The outer half of a toy robot's left shin and foot, which encloses a wheel drive. Datum: leg's seam; x aft, y up from the floor, z outward; mm.

- Thigh: a pin through (-5.5, 89.1), 7.8 to 7.9 across in this half; its cheek, 18.2 across, starts at z 9.85. It swings ±15° and stops on this part.
- Link: 6 wide, centred on the seam, on a 4 x 16 pin at (4.5, 89.1). This half holds the pin.
- Drive case: lugs with 3.1 bores at (-13.3, 36.5) and (22.7, 26.4), faces at z 4.
- Tyres: 23 across about (17.2, 11.5), out to z 19.2.
- Roller: 16 across and 9 wide, centred on the seam, on a 2 x 20 pin at (-30.3, 8).
- Sole plate: y 3.65 to 5.05, out to z 20.6; a notch 0.95 deep in that edge, x -14.1 to -12.6.
- Two 0.8 wires pass ahead of the knee.
- An inner half closes it.
- Loads: 9 N at the knee, 5 N on the link pin; 850 mm drops.
- At least 1 clear of the floor.
- 200,000 a year.

Every pin here crosses the seam, so the drive, roller, link and sole can be laid into this half and shut in. It is an ABS moulding with 1.8 mm walls and one straight pull.

Play at the knee and the link lets the body nod, so those fits are the close ones. The knee's bore starts at 7.93 mm and widens with the pin's taper, which leaves about 0.13 mm. The link's pin is pressed into 3.94 mm and also locates the inner half. A rib ties the bosses of both pins to the block behind the knee.

The lug round them is 9.6 mm deep, 0.25 mm short of the thigh's cheek. Its top is open for the link and the wires.

Crossed pegs of 2.85 mm carry the drive case. Three bosses take 2.2 mm screws, and a hollow dowel ties the halves in the upper shin, where there is no screw. A lip closes the seam. Ribs hold the sole down, and one keys a notch in its edge. A slotted fork clips the wires. The lower edge clears the floor by 1.5 mm.

CAD program (FreeCAD, mm):

```python
"""Left outer shin."""

import math
import FreeCAD as App
import Part
from FreeCAD import Vector

BIG_WALL = 1.8
DRAFT = 1.0
PAST = 2.5  # a half body runs on this far past its parting, and is trimmed there
PILOT_D = 1.8
BOSS_D = 4.6
SPIGOT = 1.0  # a boss enters its well's tube by SPIGOT
LIP, RIM = 0.8, 0.9  # the inner edge of one shell stands so far into a rebate in the other, which keeps so thick a rim
DOWEL_D, DOWEL_LENGTH = 3.8, 2  # a hollow dowel ties two shells where they have no screw
WIRE_D = 0.8
LINK_PIN_D = 4
LINK_PIN_LENGTH = 16
LINK_OFFSET = 10
LINK_HALF = 3
HIP_Y = -5.5
HIP_Z = 138
THIGH_LENGTH = 50
STRIDE = 12
KNEE = (HIP_Y, HIP_Z - THIGH_LENGTH * math.cos(math.radians(STRIDE)))
KNEE_D = 18
LUG_HALF = 9.6
KNEE_BORE, KNEE_BOSS_Z = 7.93, 5  # the pin tapers from the outer half of the shin to the inner, and bears close to the cheeks
SHIN_ROWS = [(1.5, 1.5, 0.015, -44, 38, 23.8, 0.6, 1.8, 14.5, 0.02, 6, 9),
             (8, 6, 0, -47.4, 38.6, 24.8, 0.62, 1.8, 14, 0.02, 6, 9),
             (17, 12, 0, -48, 38.3, 24.6, 0.63, 1.8, 13.5, 0.02, 6, 9),
             (24, 17, 0, -44.4, 38, 24.2, 0.56, 1.8, 14.5, 0.03, 6.5, 9),
             (30.5, 21, 0, -33, 37, 23.2, 0.56, 1.5, 13, 0.08, 7.5, 9),
             (35.5, 24, 0, -18.5, 34, 20, 0.58, 0.8, 7, 0.12, 9, 2),
             (46, 38, 0, -21, 36, 20.8, 0.58, 0.8, 7, 0.12, 11, 2),
             (57, 53, 0, -21, 31, 19.6, 0.6, 0.8, 7, 0.09, 11, 2),
             (68, 67, 0, -19.6, 18.5, 16.5, 0.72, 0.8, 5.5, 0.03, 7, 2),
             (81, 81, 0, -23.2, 12, 17, 0.76, 0.8, 5, 0.02, 5, 2),
             (84.5, 84.5, -0.02, -21.7, 11.5, 15.5, 0.76, 0.8, 4.5, 0.02, 4.5, 2)]
SHIN_CREASES = (2, 5, 9)
FOOT_SPLAY = 0.04  # the outer half of a foot is so much fuller than the mean, and the inner so much slimmer
LUG_TOP = 96
KNEE_LUG = [(-16.4, 78, 2), (-19.3, 87, 13), (-17, LUG_TOP, 3), (10.4, LUG_TOP, 0.8), (10.4, 78, 2)]
KNEE_BLOCK, KNEE_BLOCK_HALF = [(4.8, 78.5), (13.4, 78.5), (13.4, 94.4), (4.8, 94.4)], 14.3
TONGUE, TONGUE_HALF = [(-13, 42.6), (-23.4, 41.6), (-29.5, 31), (-13, 27)], 9
ANKLE, ANKLE_D, ANKLE_TOP = (9, 30.5), 21.5, 24.4
SHIN_SCREWS = [(-14.3, 48.7), (-40.6, 15.2), (33, 12)]
SOLE_Z, SOLE_T, SOLE_OPENING = 3.65, 1.4, (-38, 27, 19.7)
SOLE_CLIPS, SOLE_KEY = [(-30, -25), (3, 7)], (-14, -12.7)  # ribs over the sole, and one that stands in a notch in its edge
SHIN_LIPS, SHIN_DOWEL, SHIN_CLIP = [(-52, -30, 5, 29), (-30, -10, 44, 79), (14, 45, 17, 73)], (2, 70), (KNEE[0] - 6.2, 74)
TOE_CAP, TOE_RISE = [(-55, 2.8, 0), (-6, 2.8, 0.5), (-12, 12, 6), (-20, 17, 8), (-28, 19.5, 4), (-31.5, 24, 4), (-32.5, 34, 0), (-55, 34, 0)], 0.4
AXLE_D = 2
CASE_MOUNTS = [(-13.3, 36.5), (22.7, 26.4)]
MOUNT_HALF = 4
ROLLER_D = 16
ROLLER_W = 9
ROLLER_PIN = 20
ROLLER = (-30.3, ROLLER_D / 2)


def curve_through(frame):
    """The smooth curve that a frame of points pulls into shape."""
    degree = min(3, len(frame) - 1)
    spans = len(frame) - degree
    curve = Part.BSplineCurve()
    curve.buildFromPolesMultsKnots(list(frame), [degree + 1] + [1] * (spans - 1) + [degree + 1],
                                   [float(k) for k in range(spans + 1)], False, degree)
    return curve.toShape()


def eased(frame, t):
    """The point at t (0 to 1) on that curve."""
    degree = min(3, len(frame) - 1)
    spans = len(frame) - degree
    knots = [0] * degree + list(range(spans + 1)) + [spans] * degree
    k = min(int(t * spans), spans - 1)
    points = list(frame[k:k + degree + 1])
    for r in range(1, degree + 1):
        for j in range(degree, r - 1, -1):
            share = (t * spans - knots[j + k]) / (knots[j + k + degree + 1 - r] - knots[j + k])
            points[j] = points[j - 1] * (1 - share) + points[j] * share
    return points[degree]


def sunk(point, normals, depth):
    """The point that lies depth behind each of the facets that meet there."""
    mean = sum(normals, Vector()).normalize()
    a, b, c = (sum((n * n.dot(e) for n in normals), e * 0.08) for e in (Vector(1, 0, 0), Vector(0, 1, 0), Vector(0, 0, 1)))
    goal = sum(normals, mean * 0.08) * -depth
    return point + Vector(goal.dot(b.cross(c)), a.dot(goal.cross(c)), a.dot(b.cross(goal))) * (1 / a.dot(b.cross(c)))


def hull(rings, wall=0.0, creases=(), blends=None):
    """Half of a sculpted body, lofted along Y through rings of points that run from rim to rim, and carried on past the parting.
    wall: how far inside the skin (outside, if negative); creases: rings with a sharp edge; blends: each ring's corner size, if it has facets."""
    net = [[Vector(*p) for p in ring] for ring in rings]
    last, width = len(net) - 1, len(net[0])
    if wall:
        facet = {(i, j): (net[i + 1][j + 1] - net[i][j]).cross(net[i + 1][j] - net[i][j + 1]).normalize()
                 for i in range(last) for j in range(width - 1)}
        ends = {i: (net[i][width // 2] - net[i][0]).cross(net[i][-1] - net[i][0]).normalize() * way for i, way in ((0, -1), (last, 1))}
        moved = []
        for i, ring in enumerate(net):
            row = []
            for j, p in enumerate(ring):
                normals = [facet[k] for k in ((i - 1, j - 1), (i - 1, j), (i, j - 1), (i, j)) if k in facet]
                if i in ends:
                    normals += [ends[i]] * 2
                row.append(sunk(p, normals, wall))
            moved.append(row)
        for i, normal in ends.items():
            moved[i] = [p - normal * ((p - net[i][0]).dot(normal) + wall) for p in moved[i]]
        net = moved

    def rim(p, q, z):
        return p + (q - p) * ((z - p.z) / (q.z - p.z))

    def wire(frame):
        return Part.Wire([curve_through(frame), Part.makeLine(frame[-1], frame[0])])

    frames, past = [], PAST + wall / 2
    for i, ring in enumerate(net):
        frame = ring[1:-1]
        if blends:
            size = max(blends[i] - wall / 3, 0.4)
            frame = [b + (q - b) * min(size / max((q - b).Length, 0.01), 0.33) for a, b, c in zip(ring, ring[1:], ring[2:]) for q in (a, b, c)]
        frames.append([rim(ring[0], ring[1], -past), rim(ring[0], ring[1], 0), *frame, rim(ring[-1], ring[-2], 0), rim(ring[-1], ring[-2], -past)])
    faces, marks = [Part.Face(wire(frames[0])), Part.Face(wire(frames[-1]))], [0, *creases, last]
    for a, b in zip(marks, marks[1:]):
        steps = 1 if b - a == 1 else 2 * (b - a) + 2
        sections = [wire([eased(column, k / steps) for column in zip(*frames[a:b + 1])]) for k in range(steps + 1)]
        faces += Part.makeLoft(sections, False, False, False, 8).Faces
    skin = Part.makeCompound(faces)
    skin.sewShape()
    solid = Part.makeSolid(skin.Shells[0])
    if not solid.isValid():
        solid.fix(1e-7, 1e-7, 1e-7)
    return solid


def outline(corners, z=0.0, inset=0.0, r=0.0):
    """A closed outline at height z, set in by inset. A corner is (x, y), rounded by r, or (x, y, its own radius)."""
    points = [Vector(c[0], c[1], z) for c in corners]
    hand = math.copysign(1, sum(a.x * b.y - b.x * a.y for a, b in zip(points, points[1:] + points[:1])))
    turns = []
    for corner, a, b, c in zip(corners, points[-1:] + points[:-1], points, points[1:] + points[:1]):
        u, v = (b - a).normalize(), (c - b).normalize()
        b = b + Vector(0, 0, hand).cross(u + v) * (inset / (1 + u.dot(v)))
        radius = corner[2] if len(corner) > 2 else r
        radius = radius and max(radius - inset * math.copysign(1, u.cross(v).z * hand), 0.15)
        half = u.getAngle(v) / 2
        reach = radius * math.tan(half)
        middle = b + (v - u) * (radius * math.tan(half / 2) / (2 * math.cos(half)))
        turns.append((b - u * reach, middle, b + v * reach))
    edges = []
    for (start, middle, end), following in zip(turns, turns[1:] + turns[:1]):
        if (end - start).Length > 1e-6:
            edges.append(Part.Arc(start, middle, end).toShape())
        edges.append(Part.makeLine(end, following[0]))
    return Part.Wire(edges)


def stack(corners, *levels, r=0.0):
    """An outline carried through levels (z, inset)."""
    return Part.makeLoft([outline(corners, z, inset, r) for z, inset in levels], True, True)


def prism(corners, z0, z1, draft=DRAFT, r=0.0, inset=0.0):
    """An outline at z0, drawn to z1 and narrowing by draft degrees."""
    return stack(corners, (z0, inset), (z1, inset + abs(z1 - z0) * math.tan(math.radians(draft))), r=r)


def rect(x0, x1, y0, y1):
    return [(x0, y0), (x1, y0), (x1, y1), (x0, y1)]


def turned(profile, at=(0, 0)):
    """A round body about an upright axis at (x, y), from (diameter, z) steps."""
    points = [Vector(0, 0, profile[0][1]), *(Vector(d / 2, 0, z) for d, z in profile), Vector(0, 0, profile[-1][1])]
    face = Part.Face(Part.makePolygon(points + points[:1]))
    return face.revolve(Vector(0, 0, 0), Vector(0, 0, 1), 360).translated(Vector(at[0], at[1], 0))


def post(at, d, z0, z1, draft=0.6):
    """A boss or core pin, d across at its tip z0 and growing by its draft toward z1."""
    return turned([(d, z0), (d + 2 * abs(z1 - z0) * math.tan(math.radians(draft)), z1)], at)


def rib(x0, x1, y0, y1, z0, z1):
    """A rib whose edge stands at z0 and which thickens toward its root z1."""
    return prism(rect(x0, x1, y0, y1), z0, z1, -0.6)


def cross(at, size, z0, z1, thick=1.0):
    """Two crossed ribs in place of a solid post."""
    arm = [(size / 2, -thick / 2), (size / 2, thick / 2), (thick / 2, thick / 2)]
    corners = [(at[0] + x * c - y * s, at[1] + x * s + y * c) for c, s in ((1, 0), (0, 1), (-1, 0), (0, -1)) for x, y in arm]
    return prism(corners, z0, z1, -0.5)


def polar(radius, angle, about=(0, 0)):
    return about[0] + radius * math.cos(math.radians(angle)), about[1] + radius * math.sin(math.radians(angle))


def height(body, x, y):
    """How high a body stands over the point (x, y)."""
    inside = body.common(Part.makeLine(Vector(x, y, 0), Vector(x, y, 100)))
    return max((v.Z for v in inside.Vertexes), default=0)


def boss(at, tip=-SPIGOT, root=40):
    return post(at, BOSS_D, tip, root)


def below():
    """All that lies past the parting, but for the room round the screws' bosses."""
    space = Part.makeBox(600, 600, 100, Vector(-300, -300, -100))
    return space.cut([Part.makeCylinder(BOSS_D / 2 + 0.3, 10, Vector(x, y, -5)) for x, y in SHIN_SCREWS])


def pilot(at, tip, end, d=PILOT_D):
    """The hole for a tapping screw, with a lead-in and its core pin's draft."""
    return turned([(d + 0.5, tip - 0.5), (d + 0.5, tip), (d, tip + 0.3), (d - 0.021 * (end - tip), end)], at)


def under(skin, at, radius=1.2):
    """How far a core pin may reach toward the skin."""
    return min(height(skin, *polar(radius, a, at)) for a in (0, 90, 180, 270)) - 1.2


def pilot_under(skin, at, tip=-SPIGOT):
    """A pilot hole, cored up to just under the skin."""
    return pilot(at, tip, min(under(skin, at), tip + 18))


def dowel_post(at, root=40):
    return turned([(DOWEL_D - 0.5, -DOWEL_LENGTH), (DOWEL_D, 0.3 - DOWEL_LENGTH), (DOWEL_D + 0.018 * (root + DOWEL_LENGTH), root)], at)


def wire_clip(at, root=40):
    """A fork that reaches across the seam, and holds a pair of wires that run along Y."""
    x, y = at
    return rib(x - 2.2, x + 2.2, y - 0.5, y + 0.5, -3.2, root)


def clip_slot(at):
    (x, y), half = at, WIRE_D / 2 + 0.1
    slot = prism([(x - half - 0.6, -3.6), (x + half + 0.6, -3.6), (x + half + 0.03, -2), (x + half, 1.2), (x - half, 1.2), (x - half - 0.03, -2)], -y - 2, 2 - y, 0)
    return slot.rotated(Vector(0, 0, 0), Vector(1, 0, 0), 90)


def rim_strips(outside, inside, spans, z0, z1):
    """Strips along a shell's rim, from outside to inside behind its skin, within the spans."""
    parting = Part.makePlane(600, 600, Vector(-300, -300, 0))
    outer, inner = (parting.common(shin_hull(wall)) for wall in (outside, inside))
    ring = outer.cut(inner)
    strips = [face for span in spans for face in ring.common(Part.Face(outline(rect(*span)))).Faces]
    return [face.translated(Vector(0, 0, z0)).extrude(Vector(0, 0, z1 - z0)) for face in strips]


def lips(wall, spans):
    return rim_strips(RIM + 0.05, wall - 0.02, spans, -LIP, 0.1)


def shin_hull(wall=0.0):
    rings = []
    for y_front, y_back, lean, front, back, half, flat, bow, nose, bevel, tail, _ in SHIN_ROWS:
        half *= 1 + FOOT_SPLAY * (1 - y_front / 50)
        points = [(front, 0), (front + bow, half * flat), (front + nose, half * (1 - bevel)), ((front + nose + back - tail) / 2, half),
                  (back - tail, half * 0.98), (back - tail * 0.12, half * 0.62), (back, 0)]
        rings.append([(x, y_front + (y_back - y_front) * (x - front) / (back - front) + lean * z, z) for x, z in points])
    return hull(rings, wall, SHIN_CREASES, [row[-1] for row in SHIN_ROWS])


LINK_FOOT = (KNEE[0] + LINK_OFFSET, KNEE[1])


def shin_body(wall=0.0):
    top = ANKLE_TOP - wall
    body = shin_hull(wall).cut(post(KNEE, KNEE_D + 0.8 + 2 * wall, LUG_HALF - wall, 30, 2))  # room for the thigh's cheek
    ankle = turned([(ANKLE_D + 5 - 2 * wall, 12), (ANKLE_D + 2.4 - 2 * wall, top - 1.6), (ANKLE_D - 2 * wall, top)], ANKLE)
    ankle = ankle.rotated(Vector(ANKLE[0], ANKLE[1], 0), Vector(0, 0, 1), -90)  # its seam lies within the foot
    return body.fuse([
        prism(KNEE_LUG, -PAST - wall, LUG_HALF - wall, inset=wall),
        stack(KNEE_BLOCK, (-PAST - wall, wall), (KNEE_BLOCK_HALF - 1 - wall, wall + 0.3), (KNEE_BLOCK_HALF - wall, wall + 1.2), r=1.6),
        stack(TONGUE, (-PAST - wall, wall - 0.2), (TONGUE_HALF - 2.5 - wall / 2, wall + 0.2), (TONGUE_HALF - wall, wall + 2), r=2.5),
        ankle]).removeSplitter()


def shin_notches():
    """The openings for the sole, and for the link and the wires."""
    front, back, half = SOLE_OPENING
    sole = prism([(front - 0.5, -4, 0), (back + 0.5, -4, 0), (back, half, 0.5), (front + 9, half, 3), (front, half - 9, 3)], -4.5, 4, 0)
    sole = sole.rotated(Vector(0, 0, 0), Vector(1, 0, 0), 90)
    wires, link, behind_lug = KNEE[0], LINK_FOOT[0], KNEE_LUG[-1][0] + 0.3
    top = [(wires - 8, 93.4), (link + 0.5, 93.4), (link + 3.4, 91), (behind_lug, 91), (behind_lug, 100), (wires - 8, 100)]
    return [sole, prism(top, -4, LINK_HALF + 0.5, r=0.5)]


def shin_half():
    skin, pin_end, roller_end = shin_hull(), LINK_PIN_LENGTH / 2, ROLLER_PIN / 2 + 0.2
    room = shin_body(BIG_WALL)
    room = room.cut([post(KNEE, KNEE_BORE + 2.6, KNEE_BOSS_Z, 12),
                     post(LINK_FOOT, LINK_PIN_D + 2.8, LINK_HALF + 0.2, 15),
                     post(ROLLER, 4.2, ROLLER_W / 2 + 0.3, 30, 0.5)])
    room = room.cut([rib(KNEE[0] + KNEE_BORE / 2 + 0.5, KNEE_BLOCK[1][0], KNEE[1] - 1.2, KNEE[1] + 1.2, KNEE_BOSS_Z + 0.3, 15),
                     rib(KNEE_LUG[-1][0] - 2.2, KNEE_LUG[-1][0] - 1, KNEE[1] - 5, LUG_TOP, LINK_HALF + 0.7, 15)])  # these tie both pins to the knee's rear stop
    room = room.cut([*(cross(at, 5.4, MOUNT_HALF + 0.05, 30) for at in CASE_MOUNTS),
                     *(boss(at) for at in SHIN_SCREWS),
                     dowel_post(SHIN_DOWEL),
                     *(rib(a, b, SOLE_Z + SOLE_T + 0.2, SOLE_Z + SOLE_T + 1.3, SOLE_OPENING[2] - 0.3, 30) for a, b in SOLE_CLIPS),
                     rib(*SOLE_KEY, SOLE_Z - 1, SOLE_Z + SOLE_T + 1.3, SOLE_OPENING[2] + 0.05, 30)])

    toe_cap = prism(TOE_CAP, -1, 30, 0.6).common(shin_hull(-TOE_RISE))
    half = shin_body().fuse(toe_cap).removeSplitter()
    half = half.cut(room)
    half = half.cut([below(), *shin_notches()])
    half = half.fuse([cross(at, 2.85, 1, MOUNT_HALF + 0.5, 0.9) for at in CASE_MOUNTS]).removeSplitter()  # pegs that carry the gear case
    pin_bore = LINK_PIN_D - 0.06  # the link's pin is pressed home in the outer half, and the inner half carries its other end
    cuts = [post(KNEE, KNEE_BORE - 0.02, KNEE_BOSS_Z - 1, 14, 0.5),
            turned([(AXLE_D + 0.1, 0), (AXLE_D + 0.1, roller_end), (AXLE_D - 0.3, roller_end), (AXLE_D - 0.5, under(skin, ROLLER))], ROLLER),
            turned([(pin_bore + 0.8, LINK_HALF), (pin_bore, LINK_HALF + 0.5), (pin_bore, pin_end)], LINK_FOOT)]
    clip_root = height(skin, *SHIN_CLIP) - 0.8  # within the wall
    half = half.fuse([dowel_post(SHIN_DOWEL, 0), wire_clip(SHIN_CLIP, clip_root), *lips(BIG_WALL, SHIN_LIPS)]).removeSplitter()
    cuts += [clip_slot(SHIN_CLIP), *(pilot_under(skin, at) for at in SHIN_SCREWS), pilot_under(skin, SHIN_DOWEL, -DOWEL_LENGTH)]
    cuts.append(turned([(14, ANKLE_TOP - 0.5), (15.4, ANKLE_TOP + 0.1)], ANKLE).cut(
        turned([(8.6, ANKLE_TOP - 0.6), (7.2, ANKLE_TOP + 0.2)], ANKLE)))  # the disc's ring
    return half.cut(cuts).removeSplitter()


result = shin_half()
Part.show(result)
```
